At the inlet of a turbomolecular pump, a wave spring presses down a stack of rings and sheet-metal blade rows. The ring wanted here lies between that spring and the uppermost fixed row. Heights are from the top of that row's sheet.
- Sheet: two halves, 0.6 mm thick, 105.1 mm outside. Beneath it is a round seat, 105.44 mm across and 1.8 mm high.
- Spring: 103.8 mm inside, 107.8 mm outside, 3.8 mm high at 1,400 N, flat at 3.0 mm. It needs centring and must never be pressed flat.
- The housing's lip, 102 mm inside, holds the spring down at 10.6 mm. The stack may be 0.3 mm long or short.
- The housing's bore is 108 mm.
- The first rotor row, 100 mm across, spins at 5.6 to 9.6 mm. The spring must be hidden from it.
- High vacuum; 1,500 a year.

I turn this ring from 6061-T6 tube and leave it bare for the vacuum. Its spring seat is 6.8 mm up, which leaves the spring its 3.8 mm under the lip.

A thin shield rises 3.2 mm from the inner edge of that seat. At 103.6 mm outside it centres the spring with 0.1 mm all round. Its top, at 10 mm, stands above the first rotor row and so screens the spring from the blades. It would also meet the lip at a spring height of 3.2 mm, before the spring is flat at 3.0 mm. With a stack 0.3 mm too long it is still 0.3 mm clear.

The bore is 102 mm, in line with the lip and 1 mm from the blade tips. That makes the shield 0.8 mm thick. Underneath, a skirt with a 105.5 mm bore surrounds the sheet halves and reaches 1.5 mm onto the seat below, which centres the ring.

The model, in build123d:

```python
"""Top ring. The shield centres the wave spring, hides it from the blades, and stops before it is pressed flat."""

from build123d import *

HEIGHT = 184
EDGE = 0.3
INLET_D = 102
LIP = 7
ROTOR_Z = 176
BLADE_GAP = 0.8
ROWS = [  # root diameter, height, angle at the tip, blades, gap below
    (56, 4, 40, 36, 7),
    (54, 4, 40, 36, 7),
    (54, 3.4, 30, 36, 4.4),
    (62, 3.4, 20, 32, 4.4),
    (62, 3.4, 20, 32, 4.4),
    (72, 3.4, 16, 30, 4.4),
    (72, 3.4, 16, 30, 4.4),
    (82, 3.4, 16, 30, 0.6)]
ROW_TOPS = [sum(row[1] + row[4] for row in ROWS[:i]) for i in range(len(ROWS) + 1)]
SHEET = 0.6
STATOR_ZS = [ROTOR_Z - top + BLADE_GAP for top in ROW_TOPS[-2:0:-1]]  # from the lowest up
NEST_D = 105.5
SKIRT_WALL = 1.2
NEST_L = 1.5
WAVE_H = 3.8
SHIELD_D, SHIELD_H = 103.6, 3.2
TOP_RING = HEIGHT - LIP - WAVE_H - STATOR_ZS[-1] - SHEET


def half_section(*corners):
    """The face that is revolved about z. A corner is (diameter, z) or (diameter, z, chamfer)."""
    points, outline = [Vector(c[0] / 2, 0, c[1]) for c in corners], []
    for i, (corner, p) in enumerate(zip(corners, points)):
        neighbours = points[i - 1], points[(i + 1) % len(points)]
        outline += [p + (q - p).normalized() * corner[2] for q in neighbours] if corner[2:] else [p]
    return Face(Wire.make_polygon(outline))


def skirt(inside, nest, rim):
    """Corners of a ring's underside, over a stator's rim of that thickness, going outward."""
    return [(inside, 0), (nest, 0), (nest, -rim - NEST_L, EDGE), (nest + 2 * SKIRT_WALL, -rim - NEST_L, EDGE)]


with BuildPart() as ring:
    revolve(half_section(*skirt(INLET_D, NEST_D, SHEET), (NEST_D + 2 * SKIRT_WALL, TOP_RING, EDGE), (SHIELD_D, TOP_RING),
                         (SHIELD_D, TOP_RING + SHIELD_H), (INLET_D, TOP_RING + SHIELD_H)), Axis.Z)

result = ring.part
```
